Needed: 600 a year, two per robot, to close the left and right of a moving head against resin splashes. No load.

Coordinates are y rearwards from the gantry's front face and z above the bench.

- A bent lid is welded to the rear and upper edges. Its inner faces are y = 51.8 and z = 521.8, joined by a 1.5 mm radius. After a 22 mm radius at y = -44.7 it slopes down to z = 504.7 at y = -72.5.
- The front panel's corner bends reach back to y = -72.9. Its returns lie inside, with M3 nuts at (-66.5, 365) and (-66.5, 433).
- The head's back plate has M3 threads in its edge at (-27, 322) and (-27, 488); its lower end is at z = 317.
- A tool bar, with its back at y = -58, rises to z = 318.
- The gantry fills the space behind y = 0 up to z = 450.

Everything this piece meets lies in one plane, so it stays a flat blank: 1.21 mm DC01 steel, laser cut, then powder coated with the welded cover. One blank serves both sides.

The rear and upper edges follow the lid's inner faces for the weld. The front edge stops at y = -72.5, 0.4 mm behind the panel's bends.

The lower edge has two levels. In front it is at z = 321, 3 mm above the raised tool bar. Behind the bar it drops to z = 316 and covers the end of the back plate. The gantry needs a step at the rear: the edge runs up at y = -2, then back at z = 453, which leaves 2 mm in front of the gantry and 3 mm above it.

Four 3.4 mm holes take the screws of back plate and front panel.

The part in OpenSCAD (millimetres):

```openscad
// Head side, drawn lying flat: x runs rearwards from the gantry's front face (the brief's y), y is the height above the bench (the brief's z), and z is the sheet's thickness.

$fn = 96;
eps = 0.01;

THIN = 1.21;
BEND = 1.5;
CLEARANCE = 3.4;  // M3
Z_AXIS_Y = -20;
CARRIAGE_TOP = 38;
HEAD_FRONT = -84;
HEAD_BACK = -2;
HEAD_REAR = 53;
HEAD_CHAMFER = 10;
HEAD_BOTTOM = 316;
HEAD_OVERHANG = 453;
HEAD_SHOULDER = 499;
HEAD_TOP = 523;
HEAD_CREST = -45;
HEAD_ROUND = 22;
HEAD_CHIN = 321;  // 3 above the tool bar at its highest
HEAD_SCREWS = [[-27, 322], [-27, 488]];
HEAD_FRONT_SCREWS = [[-66.5, 365], [-66.5, 433]];
BAR_BACK = Z_AXIS_Y - CARRIAGE_TOP;

SHOULDER_SLOPE = atan2(HEAD_TOP - HEAD_SHOULDER, HEAD_CREST - HEAD_FRONT);

// The height of the lid's inner face on the shoulder.
function under_lid(y) =
    HEAD_SHOULDER + (y - HEAD_FRONT) * tan(SHOULDER_SLOPE) - THIN / cos(SHOULDER_SLOPE);

function unit(v) = v / norm(v);

// The points of an arc of radius r that rounds corner p between its neighbours a and b.
function rounded(a, p, b, r) =
    let (
        u = unit(a - p),
        v = unit(b - p),
        half = acos(u * v) / 2,
        centre = p + unit(u + v) * r / sin(half),
        from = p + u * r / tan(half) - centre,
        start = atan2(from[1], from[0]),
        turn = sign(cross(-u, v)) * (180 - 2 * half),
        steps = ceil($fn * abs(turn) / 360)
    )
    [for (i = [0 : steps])
        let (t = start + turn * i / steps)
        centre + r * [cos(t), sin(t)]];

// A flat face through corners [x, y, radius]; radius 0 leaves the corner sharp.
module outline(corners) {
    n = len(corners);
    xy = [for (c = corners) [c[0], c[1]]];
    polygon([
        for (i = [0 : n - 1])
            each corners[i][2] > 0
                ? rounded(xy[(i + n - 1) % n], xy[i], xy[(i + 1) % n], corners[i][2])
                : [xy[i]]
    ]);
}

module clearance(points, d, depth) {
    for (p = points)
        translate([p[0], p[1], -eps])
            cylinder(d = d, h = depth + 2 * eps);
}

module head_side() {
    front = HEAD_FRONT + HEAD_CHAMFER + 1.5;
    rear = HEAD_REAR - THIN;
    crest = HEAD_CREST + THIN * tan(SHOULDER_SLOPE / 2);
    difference() {
        linear_extrude(height = THIN)
            outline([
                [front, HEAD_CHIN, 0],
                [BAR_BACK + 3, HEAD_CHIN, 2],
                [BAR_BACK + 8, HEAD_BOTTOM, 2],
                [HEAD_BACK, HEAD_BOTTOM, 2],
                [HEAD_BACK, HEAD_OVERHANG, 1],
                [rear, HEAD_OVERHANG, 0],
                [rear, HEAD_TOP - THIN, BEND],
                [crest, HEAD_TOP - THIN, HEAD_ROUND],
                [front, under_lid(front), 0]
            ]);
        clearance(concat(HEAD_SCREWS, HEAD_FRONT_SCREWS), CLEARANCE, THIN);
    }
}

head_side();
```
